- Carries one load roller in a rocking bogie under a stacker's leg, and also limits how far the bogie rocks.
- Datum: middle of the roller. All distances apply to both sides.
- The roller runs on two 6204 bearings (bore 20 mm, 14 mm wide), outer faces at 35 mm.
- Bogie side plates with 20 mm bores lie from 37 to 52 mm. An M8 set screw comes down through each at 44.5 mm.
- Fixed leg cheeks lie from 52.5 to 67.5 mm, with 32 mm holes. The axle is pushed in through these. Its ends must meet the hole's edge after 6 mm of travel.
- A cable pipe passes at 74 mm.
- Worst load: 7.3 kN, when one roller briefly carries the whole bogie.
- 1,200 a year, on dusty floors.

Bearing bore and stop travel agree on one diameter: 20 mm suits the 6204, and in a 32 mm hole it leaves the 6 mm asked for. So the axle can be plain bar, turned between collet and centre and then blackened. It is made to 19.98 mm, to slide through both bearings.

Bending is worst on the stops. While the bogie rocks freely, its two rollers share the load; one carries it all only when the bogie is against its stops, and the axle's ends can then pass the whole 7.3 kN to the cheeks. Half of it acts at each bearing's middle, 32 mm from the middle of the cheek: 117 N m / 785 mm³ = 149 MPa. At the grooves' inner edges it is 73 N m / 573 mm³ = 127 MPa. C45 yields at about 300 MPa, twice the highest of these, and its ends stand up to knocking on the stops.

The axle is 135 mm long, so its ends reach the cheeks' outer faces and use nearly their full thickness as a stop, 6.5 mm short of the pipe.

Two grooves, 18 mm across and 9 mm wide, lie under the set screws. They hold the axle endways and keep the screws' burrs below the surface, so it can be drawn out again. The ends have 1 mm chamfers.

The part in CadQuery (millimetres):

```python
"""Roller axle."""

import cadquery as cq

FRAME_X = 358
SIDE_FRAME_T = 8
FOOT = (2 * (FRAME_X + SIDE_FRAME_T), 130, 55)
LEG_BAR = (105, 645, FOOT[2])
LEG_CHEEK_T = 15
ROCKER_T = 15
ROLLER_W = 70
ROLLER_BEARING = (20, 47, 14)
AXLE_GROOVE = (18, 9)
ROLLER_SHIM = (20, 28, 2)
ROCKER_X = ROLLER_W / 2 + ROLLER_SHIM[2]
AXLE_SCREW_X = ROCKER_X + ROCKER_T / 2


def grooved_axle(d, middle):
    """Half section of an axle through a leg, with a groove for a set screw that far to each side."""
    r, end, (groove_d, groove_w) = d / 2, LEG_BAR[0] / 2 + LEG_CHEEK_T, AXLE_GROOVE
    half = [
        (r, middle - groove_w / 2),
        (groove_d / 2, middle - groove_w / 2),
        (groove_d / 2, middle + groove_w / 2),
        (r, middle + groove_w / 2),
        (r, end - 1),
        (r - 1, end),
        (0, end),
    ]
    return cq.Workplane("XZ").polyline(half + [(x, -z) for x, z in reversed(half)]).close()


axle = grooved_axle(ROLLER_BEARING[0] - 0.02, AXLE_SCREW_X).revolve(360, (0, 0), (0, 1))

result = axle
```
